A roller arm swings on the outer side of a cultivator's frame, through about 30°, whenever the working depth is changed. This pin is its pivot.

From the frame outwards:
- frame rail, 15 mm thick, with a 17 mm hole;
- arm, 15 mm thick, with a 25 mm hole, free to swing with about 3 mm of total side play.

The arm loads the pin with up to 2.1 kN, square to its axis, at the middle of the arm's thickness. The pin must stay tight in the rail and must never clamp the arm. There is room for a nut and a spanner inside the rail. Keep the outer end short, because it sets the machine's overall width. Dirt and rain reach the joint. Two per machine, 800 a year.

To stay tight in the rail and still leave the arm free, the pin is a shoulder bolt. The shoulder is 24.7 mm across and 18 mm long. It seats on the rail, and the 15 mm arm keeps 3 mm of side play however hard the nut is tightened.

The M16 end is 38 mm long: 15 mm through the rail, then a lock nut. It is plain for its first 11 mm, so the thread starts inside the rail. Without any support from the rail, the arm's load would put 2,100 × 25.5 / 244 mm³ = 219 MPa in the thread's core, where it enters the nut. C45 carries that.

The head is a 30 mm hexagon, wide enough to keep the 25 mm hole from slipping over it, and only 10 mm thick to save width.

It is turned from hexagon bar, so the spanner flats need no milling, and is zinc plated against rust.

CAD program (OpenSCAD, mm):

```openscad
// Pivot pin.

$fn = 96;

FLAT_T = 15;
ARM_GAP = 1.5;

PIVOT_D = 24.7;  // shoulder
PIVOT_L = FLAT_T + 2 * ARM_GAP;
PIVOT_THREAD = 38;
PIVOT_AF = 30;
PIVOT_HEAD = 10;

PIVOT = [
    [0, PIVOT_L + PIVOT_THREAD],
    [13, PIVOT_L + PIVOT_THREAD],
    [16, PIVOT_L + PIVOT_THREAD - 1.5],
    [16, PIVOT_L],
    [PIVOT_D, PIVOT_L],
    [PIVOT_D, 0],
    [PIVOT_AF + 5, 0],
    [PIVOT_AF + 5, 2 - PIVOT_HEAD],
    [PIVOT_AF - 2, -PIVOT_HEAD],
    [0, -PIVOT_HEAD]
];

// A piece turned about z, from the (diameter, z) corners of its half section.
module turned(profile) {
    rotate_extrude()
        polygon([for (p = profile) [p[0] / 2, p[1]]]);
}

module hexagon() {
    cylinder(d = PIVOT_AF / cos(30), h = 2 * (PIVOT_L + PIVOT_THREAD) + 2, center = true, $fn = 6);
}

module pin() {
    intersection() {
        turned(PIVOT);
        hexagon();
    }
}

pin();
```
